This is the drone's backbone. Datum: the ground midway between the rotors, z up, nose toward −y; both sides mirror.

- Upper shell: seam at z 33.8 ahead of y −22, falling to 27 from y 4 back; 1.7 mm screws at (±21, −61) and (±19.5, 13).
- Belly cover: meets it at z 23.5; 1.7 mm screws at (±9, −41) and (±8, 20), into bosses that end at z 17.2.
- Nose trim: closes the front at y −70; the front screws pass its 1.2 mm lugs, which lie on z 38.
- Front arms: 5.2 mm eyes at (±22.5, −45), underside z 34.
- Rear arms: 7.6 mm trunnions at (±22, 26), z 23.3 to 25.3, leads inside.
- Lobes on both arms' drums reach 6.85 mm from the hinge and must click at about 40 mN m.
- Battery: 20.6 mm wide, underside z 24.5, slides from the tail (y 34.5) to y −31. Its two latches, 28 mm across, catch behind the tail wall with 0.8 mm barbs.
- Flight board: underside z 37.4, holes at (±13, −3.2) and (±13, −36.8). The battery plugs into a connector under it, 8 mm wide about x −4.6, which needs backing at its front, y −36.2.
- Camera: 4.1 mm pins along x at y −63.5, z 23.5.

A hard landing puts up to 150 N sideways on a hinge. 200,000 a year.

Arms, battery, flight board and camera all meet here, so one moulding sets their positions. ABS suits it: it is tough, and springy enough for the clicks. The mould opens straight along z and parts at the seam.

A deck at z 23.5 to 24.4 carries the battery, and a shelf at the front seam carries the front arms. Posts of 5 mm, 2.6 mm high, enter the front eyes. The rear trunnions turn in 7.8 mm bores with collars above the deck, and their leads come up through them.

The clicks come from four tapered tongues, about 11 mm long: the front pair stands on the deck, the rear pair hangs below it. They narrow from 6.4 x 1.8 mm at the root, so the bending spreads along them.

Rails guide the battery with 0.2 mm a side and flare toward the tail, where it enters. Four bosses lift the flight board clear of it. Windows in the deck let air through and pass a cable. Walls are 0.9 mm, with rounded corners between them.

The model, in CadQuery:

```python
"""Lower shell."""

import math
import cadquery as cq

WIDTH, LENGTH, HEIGHT = 270, 240, 55
ROTOR_R = 52.5
ROTOR_X, ROTOR_Y = WIDTH / 2 - ROTOR_R, LENGTH / 2 - ROTOR_R
WALL, DRAFT = 0.9, 1.0  # of the mouldings, where no other is named; the draft in degrees
CORNER_R, ROOT_R = 0.45, 0.3  # inside corners between walls, and at the roots of ribs
SHUT_OFF = 3  # lean of a window's edge where the mould's halves shut on each other
PLAY = 0.2
SMALL_SCREW, BIG_SCREW = (1.4, 4), (1.7, 6)  # thread-forming pan heads, diameter and length
PILOT = 0.8  # pilot hole over screw diameter
BUSH_FLANGE_L = 0.5
POD_TOP = 23.3
ARM_SEAM = 11.5
DRUM_LOW = 9.5
DRUM_TOP = 20.3
TRUNNION_D = 7.6
POST_D = 5
POST_L = 2.6
NOSE_R = 0.6
NOSE_AT = 6.7
TONGUE_W, TONGUE_T = (6.4, 3.6), (1.8, 0.9)  # at root and tip
HUB_Z = POD_TOP + BUSH_FLANGE_L + PLAY
HUB_PLATE = 1.1
EYE_H = 1.8
EYE_PLAY = 0.15
CAP_Z = HUB_Z + HUB_PLATE + EYE_H + EYE_PLAY
SPINNER_H = 3.45
ARMS = {
    "front": dict(rotor=(ROTOR_X, -ROTOR_Y), hinge=(22.5, -45), base=HEIGHT - CAP_Z - SPINNER_H, folded=75),
    "rear": dict(rotor=(ROTOR_X, ROTOR_Y), hinge=(22, 26), base=3, folded=-80),
}
for _arm in ARMS.values():
    _dx, _dy = (r - h for r, h in zip(_arm["rotor"], _arm["hinge"]))
    _arm.update(open=math.degrees(math.atan2(_dy, _dx)))
    _arm.update(tongue=(_arm["folded"] + _arm["open"]) / 2 + 180)
FRONT, REAR = ARMS["front"], ARMS["rear"]
NOSE_Y, TAIL_Y = -70, 34.5
DECK_LOW = REAR["base"] + DRUM_TOP + PLAY
DECK = DECK_LOW + WALL
SEAM_FRONT, SEAM_REAR, SEAM_RAMP = FRONT["base"] + DRUM_LOW - PLAY, 27, (-22, 4)
CANOPY = [  # y, half width at the rim, shoulder (x, z, rounding), foot of the spine (x, z), edge of the spine (x, z), crown
    (-72, 24, 22, 47, 4.5, 14.5, 48.4, 12.5, 49.3, 50),
    (-62, 27.5, 25.5, 50.3, 5, 15.5, 51.8, 13.5, 52.8, 53.6),
    (-50, 29.5, 28, 51.8, 5, 15, 53.2, 13, 54.2, 55),
    (-39, 29.5, 28, 51.8, 5, 14, 53.2, 12, 54.2, 55),
    (-30, 25.5, 23.5, 50.8, 4.5, 13, 52.6, 11, 53.8, 54.5),
    (-21, 21.5, 19, 49.6, 3.8, 12.5, 51.8, 10.5, 53.2, 53.9),
    (-10, 21, 18.5, 47.8, 3.8, 12.5, 50.6, 10.5, 52.2, 53),
    (2, 22, 19.8, 43, 4, 13.5, 48.2, 11.5, 50.6, 51.5),
    (13, 26, 24.6, 34.5, 3.5, 15.5, 44, 13, 49, 50),
    (23, 30, 29.2, 30, 2.4, 16.5, 41, 14, 48.3, 49.2),
    (37, 30, 29.3, 29.2, 2, 16.5, 38, 14.2, 47, 47.8)]
TUB = [  # lower shell: y, half width at the seam, lean of the side
    (-74, 17.4, 0.2), (-61, 18.4, 0.2), (-50, 21.5, 0.12), (-36, 21.5, 0.2), (-21, 21.5, 0.3), (-10, 21, 0.3), (2, 22, 0.2),
    (13, 26, 0.1), (23, 30, 0.1), (37, 30, 0.1)]
TAIL_CHAMFER = 5
NOSE_RAKE = 0.6
NOSE_SCREW = (21, -61)
HIP_SCREW = (19.5, 13)
LUG_Z = 38
BELLY_SCREWS, BELLY_SCREW_Z, HIP_SCREW_Z, SEAT = [(9, -41), (8, 20)], 16, DECK_LOW + 1.7, 1.2
BOSS_D, WELL_D = 3, 5.6  # bosses for the small screws, and round the shell screws' heads
CAMERA_Y = -63.5
CAMERA_W = 17
CAMERA_R = 6.5
CAMERA_PIN_D = 4.3
CAMERA_PIN_L = 3.1
BAY_X, BAY_Y, BAY_Z = CAMERA_W / 2 + PLAY, CAMERA_Y + CAMERA_R + PLAY, DECK_LOW + CAMERA_R + PLAY
SADDLE, SADDLE_SIZE = (BAY_X + 2.4, CAMERA_Y), (3.6, CAMERA_PIN_D + 2.4)
RIBBON_W = 12.5
CASE_X = 10.3
CASE_FRONT = -31
LATCH_X = 12.2
LATCH_T = 1.8
RAIL_YS = (-28, 5.5, 16.5)
RAIL_H = 2.4
BOARD_T = 0.8
FLIGHT_AT = (0, -20, 37.4)
FLIGHT_HOLE = (13, 16.8)
CONTACT_X = -4.6
CONTACT_W = 8
LINK_WINDOW = ((0, -44.8), (13, 8))  # in the deck: place and size; it passes the four-way plug of the Wi-Fi board's lead
DECK_WINDOWS = [LINK_WINDOW, ((0, -7.5), (17, 44)), ((0, 26), (12, 11))]  # they air the battery and the belly
SIDES = (1, -1)


def slope(degrees):
    return math.tan(math.radians(degrees))


def both(*spots):
    """Each spot on the left and on the right."""
    return [(side * x, y) for x, y in spots for side in SIDES]


def between(rows, s):
    """The row at s, on curves that pass through the given rows and never overshoot them."""
    k = min(max(sum(r[0] <= s for r in rows) - 1, 0), len(rows) - 2)
    rates = [[(v - u) / (b[0] - a[0]) for u, v in zip(a, b)] for a, b in zip(rows, rows[1:])]
    slopes = [rates[0], *([2 * p * q / (p + q) if p * q > 0 else 0 for p, q in zip(a, b)] for a, b in zip(rates, rates[1:])), rates[-1]]
    h = rows[k + 1][0] - rows[k][0]
    t = (s - rows[k][0]) / h
    return [(1 + 2 * t) * (1 - t) ** 2 * a + t * (1 - t) ** 2 * h * p + t * t * (3 - 2 * t) * b + t * t * (t - 1) * h * q
            for a, b, p, q in zip(rows[k], rows[k + 1], slopes[k], slopes[k + 1])]


def steps(first, last, count):
    return [first + (last - first) * k / (count - 1) for k in range(count)]


def across(rows, s, column, wall):
    """How far a wall reaches along one column of the rows, where that column runs at a slant."""
    return wall * math.hypot(1, between(rows, s + 0.5)[column] - between(rows, s - 0.5)[column])


def group(bodies):
    """Several bodies on one workplane."""
    return cq.Workplane().newObject(bodies)


def rounded(corners, legs):
    """A closed outline through the corners; one with a leg is rounded over that length each way."""
    corners, edges, ends = [cq.Vector(*c) for c in corners], [], []
    for k, (here, leg) in enumerate(zip(corners, legs)):
        ends.append([here + (other - here).normalized() * leg for other in (corners[k - 1], corners[(k + 1) % len(corners)])])
    for k, (here, leg) in enumerate(zip(corners, legs)):
        if leg:
            edges.append(cq.Edge.makeTangentArc(ends[k][0], here - ends[k][0], ends[k][1]))
        edges.append(cq.Edge.makeLine(ends[k][1], ends[(k + 1) % len(corners)][0]))
    return cq.Wire.assembleEdges(edges)


def grown(outline, by):
    """A counterclockwise polygon with its sides moved outward."""
    result = []
    for a, b, c in zip([outline[-1], *outline], outline, [*outline[1:], outline[0]]):
        m, n = (cq.Vector(q[1] - p[1], p[0] - q[0], 0).normalized() for p, q in ((a, b), (b, c)))
        moved = cq.Vector(b[0], b[1], 0) + (m + n) * (by / (1 + m.dot(n)))
        result.append((moved.x, moved.y))
    return result


def prism(outline, root, tip, draft=DRAFT, leg=0):
    """A drafted prism along z: it has the outline at its tip and grows toward its root."""
    if sum(a[0] * b[1] - b[0] * a[1] for a, b in zip(outline, [*outline[1:], outline[0]])) < 0:
        outline = outline[::-1]
    more = abs(root - tip) * slope(draft)
    return cq.Solid.makeLoft([rounded([(x, y, z) for x, y in grown(outline, by)], [leg and leg + by] * len(outline)) for z, by in ((root, more), (tip, 0))], True)


def pad(at, size, root, tip, draft=DRAFT, leg=0):
    """A drafted block about a spot, with that size at its tip."""
    return prism([(at[0] + i * size[0] / 2, at[1] + j * size[1] / 2) for i, j in ((-1, -1), (1, -1), (1, 1), (-1, 1))], root, tip, draft, leg)


def peg(at, d, root, tip, draft=DRAFT):
    """A drafted boss or core pin along z, with diameter d at its tip."""
    foot, way = cq.Vector(at[0], at[1], root), cq.Vector(0, 0, tip - root)
    length = abs(tip - root)
    if draft:
        return cq.Solid.makeCone(d / 2 + length * slope(draft), d / 2, length, foot, way)
    return cq.Solid.makeCylinder(d / 2, length, foot, way)


def turned(profile, at=(0, 0)):
    """A body of revolution about an upright axis, from corners (r, z). Its seam looks to -x."""
    outline = cq.Workplane("XZ", origin=(at[0], at[1], 0)).polyline([(-r, z) for r, z in profile]).close()
    return outline.revolve(360, (0, 0, 0), (0, 1, 0)).val()


def inside_corners(body, turn=30):
    """The hollow edges at which two faces turn by more than so many degrees."""
    first, found = {}, []
    solids = body.solids().vals()
    for face in body.faces().vals():
        for edge in face.Edges():
            other = first.setdefault(hash(edge), face)
            if other is face:
                continue
            middle = edge.positionAt(0.5)
            m, n = other.normalAt(middle), face.normalAt(middle)
            if math.degrees(m.getAngle(n)) > turn:
                probe = middle + (m - n).normalized() * 0.01  # lies in the material only where the edge is hollow
                if any(solid.isInside(probe) for solid in solids):
                    found.append(edge)
    return found


def seam_z(y):
    """The height at which the upper shell meets the lower."""
    share = min(max((y - SEAM_RAMP[0]) / (SEAM_RAMP[1] - SEAM_RAMP[0]), 0), 1)
    return SEAM_FRONT + share * (SEAM_REAR - SEAM_FRONT)


def under_seam(reach=150):
    side = [(y, seam_z(y)) for y in (-reach, *SEAM_RAMP, reach)] + [(reach, -reach), (-reach, -reach)]
    return cq.Workplane("YZ", origin=(-reach, 0, 0)).polyline(side).close().extrude(2 * reach)


def tail_limit(wall, rake, z, reach):
    """The plan of the tail with its cut corners, exact at height z and drawn in by rake over reach."""
    half = CANOPY[-1][1] + 10
    plan = [(half, -150), (half, TAIL_Y - TAIL_CHAMFER - 10), (half - TAIL_CHAMFER - 10, TAIL_Y)]
    plan += [(-x, y) for x, y in plan[::-1]]
    return prism(grown(plan, -wall - abs(reach) * slope(rake)), z - reach, z + reach, rake)


def nose_limit(y, rake, z, reach=100):
    """All that lies behind a plane through (y, z) that leans by rake."""
    block = cq.Solid.makeBox(2 * reach, 2 * reach, 2 * reach, cq.Vector(-reach, 0, -reach))
    return block.rotate(cq.Vector(0, 0, 0), cq.Vector(1, 0, 0), -rake).translate(cq.Vector(0, y, z))


def tub_body(wall=0.0):
    plans = []
    for z in (DECK_LOW + wall, SEAM_FRONT + 1 + wall):
        side = []
        for y in steps(TUB[0][0], TUB[-1][0], 28):
            _, half, lean = between(TUB, y)
            side.append(cq.Vector(half + lean * (z - seam_z(y)) - across(TUB, y, 1, wall) * math.hypot(1, lean), y, z))
        other = [cq.Vector(-p.x, p.y, p.z) for p in side[::-1]]
        spots = [float(k) for k in range(len(side))]
        plans.append(cq.Wire.assembleEdges([
            cq.Edge.makeSpline(side, parameters=spots), cq.Edge.makeLine(side[-1], other[0]),
            cq.Edge.makeSpline(other, parameters=spots), cq.Edge.makeLine(other[-1], side[0])]))
    return (
        cq.Workplane(obj=cq.Solid.makeLoft(plans, True))
        .intersect(tail_limit(1.25 * wall, 2, SEAM_REAR, -20))
        .intersect(nose_limit(NOSE_Y + wall, -NOSE_RAKE, SEAM_FRONT))
        .cut(camera_bay(wall))
    )


def camera_bay(wall):
    return pad((0, BAY_Y - 20), (2 * (BAY_X + wall), 40 + 2 * wall), 0, BAY_Z + wall, 0.6)


def tail_opening():
    return pad((0, TAIL_Y), (2 * (LATCH_X + LATCH_T + PLAY), 6), SEAM_REAR + 2, DECK, 0)


def ribbon_opening(root, tip):
    return pad((0, BAY_Y + 2.5), (RIBBON_W + 1.5, 8), root, tip, SHUT_OFF)


def pin_seats():
    """The camera's pins turn here, and their O-rings are squeezed"""
    reach = CAMERA_W / 2 + CAMERA_PIN_L + PLAY
    return cq.Solid.makeCylinder(CAMERA_PIN_D / 2, 2 * reach, cq.Vector(-reach, CAMERA_Y, DECK_LOW), cq.Vector(1, 0, 0))


def head_wells(spots, outside, seat, screw):
    """Room for a screw's head and its driver, from below."""
    return [peg(at, 1.9 * screw[0] + 0.5, outside, seat) for at in spots]


def shank_holes(spots, seat, screw):
    return [peg(at, screw[0] + 0.2, seat - 0.2, seat + SEAT + 0.2, 0) for at in spots]


def pilots(spots, mouth, way, screw, seat=SEAT, spare=0.6):
    """Blind holes for thread-forming screws, each with a lead-in, and deeper than the screw's tip by spare."""
    r, depth = PILOT * screw[0] / 2, screw[1] - seat + spare
    return [turned([(0, mouth - way * 0.1), (r + 0.3, mouth - way * 0.1), (r, mouth + way * 0.2), (r - depth * slope(0.6), mouth + way * depth), (0, mouth + way * depth)], at=at) for at in spots]


def lower_shell_wells():
    return head_wells(both(NOSE_SCREW), SEAM_FRONT - WALL - 0.5, LUG_Z - SEAT, BIG_SCREW) + head_wells(both(HIP_SCREW), DECK_LOW - 1, HIP_SCREW_Z, BIG_SCREW)


def hinge_post(at, floor):
    r, top = POST_D / 2, floor + POST_L
    return turned([(0, floor - 0.5), (r, floor - 0.5), (r, top - 0.3), (r - 0.3, top), (1.15, top), (1.1, floor + 0.2), (0, floor + 0.2)], at=at)


def tongue_ends(kind):
    """Heights of a detent tongue's root and tip."""
    return (DECK, FRONT["base"] + ARM_SEAM - 0.2) if kind == "front" else (DECK_LOW, REAR["base"] + DRUM_LOW + 0.4)


def tongue_way(kind, side):
    return ARMS[kind]["tongue"] if side > 0 else 180 - ARMS[kind]["tongue"]


def tongue(kind, side):
    """A tapered leaf with a pointed nose, drawn unbent. The lobes of an arm's drum click past it with about 40 mN m, the give of the deck counted"""
    root, tip = tongue_ends(kind)
    root += math.copysign(0.3, root - tip)

    def section(z, nose, face, half, thick):
        corners = [(nose, 0), (face, -1.1), (face, -half), (face + thick, -half), (face + thick, half), (face, half), (face, 1.1)]
        return rounded([(x, y, z) for x, y in corners], [NOSE_R] + [0] * 6)
    x, y = ARMS[kind]["hinge"]
    crest, point = NOSE_AT - NOSE_R, NOSE_AT - NOSE_R * math.sqrt(2)
    ends = [section(root, crest - 0.14, crest, TONGUE_W[0] / 2, TONGUE_T[0]), section(tip, point + 0.02, point + 1.12, TONGUE_W[1] / 2, TONGUE_T[1] - 0.2)]
    leaf = cq.Solid.makeLoft(ends, True)
    return leaf.rotate(cq.Vector(0, 0, 0), cq.Vector(0, 0, 1), tongue_way(kind, side)).translate(cq.Vector(side * x, y, 0))


FLIGHT_SCREWS = [(x * FLIGHT_HOLE[0], FLIGHT_AT[1] + y * FLIGHT_HOLE[1]) for y in SIDES for x in SIDES]

rim = [(between(CANOPY, y)[1], y) for y in steps(NOSE_Y - 1, SEAM_RAMP[0] - 1.5, 13)]
other_rim = [(-x, y) for x, y in rim[::-1]]
shell = (
    cq.Workplane("XY", origin=(0, 0, SEAM_FRONT))  # the shelf under the shoulders
    .moveTo(*rim[0])
    .spline(rim[1:], includeCurrent=True)
    .lineTo(*other_rim[0])
    .spline(other_rim[1:], includeCurrent=True)
    .close()
    .extrude(-WALL)
    .intersect(nose_limit(NOSE_Y, -NOSE_RAKE, SEAM_FRONT))
    .union(tub_body().intersect(under_seam()))
    .cut(tub_body(WALL))
)
shell = shell.newObject(inside_corners(shell)).fillet(CORNER_R)

# Inside: battery rails and stop, board bosses, hinge collars, camera saddles
floor = DECK - WALL / 2
guide = list(zip((CASE_X + PLAY, CASE_X + PLAY, LATCH_X + LATCH_T + PLAY), RAIL_YS))  # flared to the width of the tail's opening
rail = guide + [(x + WALL, y) for x, y in guide[::-1]]
shell = (
    shell
    .union(group([prism([(side * x, y) for x, y in rail], floor, DECK + RAIL_H) for side in SIDES]))
    .union(pad((0, CASE_FRONT - 0.6), (2 * CASE_X - 4, 1), floor, DECK + RAIL_H))
    .union(pad((CONTACT_X, CASE_FRONT - 5.95), (CONTACT_W, 1), floor, DECK + 8))
    .union(group([peg(at, TRUNNION_D + 2.4, floor, DECK + 1) for at in both(REAR["hinge"])]))
    .union(group([peg(at, WELL_D, SEAM_FRONT - WALL / 2, LUG_Z) for at in both(NOSE_SCREW)]))
    .union(group([peg(at, WELL_D, floor, HIP_SCREW_Z + SEAT + 1) for at in both(HIP_SCREW)]))
    .union(group([peg(at, 3.6, floor, BELLY_SCREW_Z + SEAT) for at in both(*BELLY_SCREWS)]))
)
shell = shell.newObject(inside_corners(shell)).fillet(ROOT_R)

shell = (
    shell
    .union(group([peg(at, BOSS_D, floor, FLIGHT_AT[2], 0.6) for at in FLIGHT_SCREWS]))
    .union(group([pad(at, SADDLE_SIZE, floor, DECK_LOW + CAMERA_PIN_D / 2 + WALL) for at in both(SADDLE)]))
    .union(group([hinge_post(at, SEAM_FRONT) for at in both(FRONT["hinge"])]))
    .union(group([tub_body(WALL / 2).intersect(peg(at, POST_D + 2, floor, SEAM_FRONT)).val() for at in both(FRONT["hinge"])]))
    .union(group([peg(at, POST_D + 1, SEAM_FRONT - WALL / 2, SEAM_FRONT - 2 * WALL) for at in both(FRONT["hinge"])]))
    .union(group([tongue(kind, side) for kind in ARMS for side in SIDES]))
)

r = (TRUNNION_D + PLAY) / 2
trunnion = [(0, DECK_LOW - 0.1), (r + 0.4, DECK_LOW - 0.1), (r, DECK_LOW + 0.3), (r, DECK + 2), (0, DECK + 2)]
shell = (
    shell
    .cut(tail_opening())
    .cut(group(lower_shell_wells()))
    .cut(group([peg(at, 3.75, HIP_SCREW_Z + 3, HIP_SCREW_Z + SEAT, 6) for at in both(HIP_SCREW)]))  # the upper shell's bosses locate here
    .cut(group(shank_holes(both(NOSE_SCREW), LUG_Z - SEAT, BIG_SCREW) + shank_holes(both(HIP_SCREW), HIP_SCREW_Z, BIG_SCREW)))
    .cut(group(pilots(FLIGHT_SCREWS, FLIGHT_AT[2], -1, SMALL_SCREW, BOARD_T, 5) + pilots(both(*BELLY_SCREWS), BELLY_SCREW_Z + SEAT, 1, BIG_SCREW)))
    .cut(group([turned(trunnion, at=at) for at in both(REAR["hinge"])]))
    .cut(group([pad(at, size, DECK + 0.1, DECK_LOW - 1, 0, 2) for at, size in DECK_WINDOWS]))
    .cut(ribbon_opening(DECK_LOW - 2, BAY_Z - 0.6))
    .cut(pin_seats())
)

result = shell
```
